This cover closes the middle of each side of a flooding underwater robot. Water must pass; stones and branches must not. 120 a year, two per robot.

Positions are y rearward from the robot's middle and z up from the floor.

- It screws to a flat hull plate with M4 threads at y = ±185, z = 274, 351 and 428, and at y = −88, 0 and 88, z = 490. Washers hold it 1 mm off. Water passes through a window in the plate, from y = −172 to 172 and z = 185 to 470, with its lower rear corner filled in.
- The top cover's flange ends at z = 500. The end covers begin at y = ±228.75.
- Two 40 mm square frame members stick out through this side, centred at y = −247 and 185, z = 200. They are welded in before the panel is fitted.
- The body's lower edge is at z = 168.
- The tracks run outside it, with 33 mm between.

With a flat plate behind it and nine screws, the panel needs no folds. It is a flat punched sheet of 1.5 mm aluminium 5052, powder-coated. Being flat, the same piece fits left and right.

The frame members are already in place when it goes on, so closed holes for them wouldn't work. The lower corners are cut away instead, up to z = 223, which clears the members by 3 mm, and the panel slides down from above between hull and track. Between the cut-outs it reaches down to z = 168.

The mesh of 7 mm hexagons at 9 mm pitch fills the middle, from y = −172 to 172. The border outside it stays plain, so each screw bears on whole sheet. The screw holes are 5 mm for M4, which takes up the welded frame's errors. Gaps of 1.5 mm at the top and sides keep the coated edges from rubbing.

The part in CadQuery (millimetres):

```python
"""Side panel, drawn lying flat: x is the robot's y, y is the robot's z, and the sheet's thickness runs along z."""

from math import cos, floor, pi, radians, sin, sqrt
import cadquery as cq

BODY_BOTTOM = 168
DECK = 520
SEAM = 228
SEAM_GAP = 1.5
SKIN = 1.5
DECK_FLANGE = 20
BORDER = 19
MESH_PITCH = 9
MESH_FLATS = 7
MESH_ROW = MESH_PITCH * sin(pi / 3)
PANEL_SCREW_Y = 185
SCREW_ROWS = (505, 428, 351, 274)
PANEL_SCREWS = [(k * PANEL_SCREW_Y, z) for k in (-1, 1) for z in SCREW_ROWS[1:]] + [(y, 490) for y in (-88, 0, 88)]
COVER_HOLE = 5
HANGERS = (-247, 185)
OUTRIGGER, OUTRIGGER_Z = 40, 200


def polar(radius, angle, centre=(0, 0)):
    return centre[0] + radius * cos(radians(angle)), centre[1] + radius * sin(radians(angle))


def bolt_circle(radius, count, start=0, centre=(0, 0)):
    return [polar(radius, start + 360 * k / count, centre) for k in range(count)]


def mesh(x0, x1, y0, y1, rows_along_x=False):
    """Middles of the hexagons that lie whole in a field; their lines run along y, or else along x."""
    if rows_along_x:
        return [(x, y) for y, x in mesh(y0, y1, x0, x1)]
    lines = 2 * floor((x1 - x0 - MESH_PITCH) / MESH_ROW / 2) + 1
    steps = floor(2 * (y1 - y0 - MESH_FLATS) / MESH_PITCH) + 1
    x_first, y_first = (x0 + x1 - (lines - 1) * MESH_ROW) / 2, (y0 + y1 - (steps - 1) * MESH_PITCH / 2) / 2
    return [(x_first + i * MESH_ROW, y_first + j * MESH_PITCH / 2) for i in range(lines) for j in range(i % 2, steps, 2)]


def perforated(edge, hexagons, holes, rows_along_x=False):
    """A flat wall with its mesh and round holes (x, y, d)."""
    inner = [
        cq.Wire.makePolygon([cq.Vector(x, y, 0) for x, y in bolt_circle(MESH_FLATS / sqrt(3), 6, 30 * rows_along_x, spot)], close=True)
        for spot in hexagons
    ]
    inner += [cq.Wire.makeCircle(d / 2, cq.Vector(x, y, 0), cq.Vector(0, 0, 1)) for x, y, d in holes]
    return cq.Workplane(obj=cq.Solid.extrudeLinear(edge, inner, cq.Vector(0, 0, SKIN)))


DECK_HALF_LENGTH = SEAM - SEAM_GAP / 2
NOTCH_HALF, NOTCH_TOP = OUTRIGGER / 2 + 3, OUTRIGGER_Z + OUTRIGGER / 2 + 3  # round the outriggers


def side_panel():
    top, rear = DECK - DECK_FLANGE - SEAM_GAP, HANGERS[1]
    notch = [(rear - NOTCH_HALF, BODY_BOTTOM), (rear - NOTCH_HALF, NOTCH_TOP), (DECK_HALF_LENGTH, NOTCH_TOP)]
    corners = [(DECK_HALF_LENGTH, top), (-DECK_HALF_LENGTH, top), (-DECK_HALF_LENGTH, NOTCH_TOP), (HANGERS[0] + NOTCH_HALF + 8, NOTCH_TOP), (HANGERS[0] + NOTCH_HALF + 8, BODY_BOTTOM), *notch]
    edge = cq.Wire.makePolygon([cq.Vector(x, y, 0) for x, y in corners], close=True)
    return edge, mesh(-172, 172, NOTCH_TOP + BORDER, 480, rows_along_x=True), [(y, z, COVER_HOLE) for y, z in PANEL_SCREWS]


result = perforated(*side_panel(), rows_along_x=True)
```
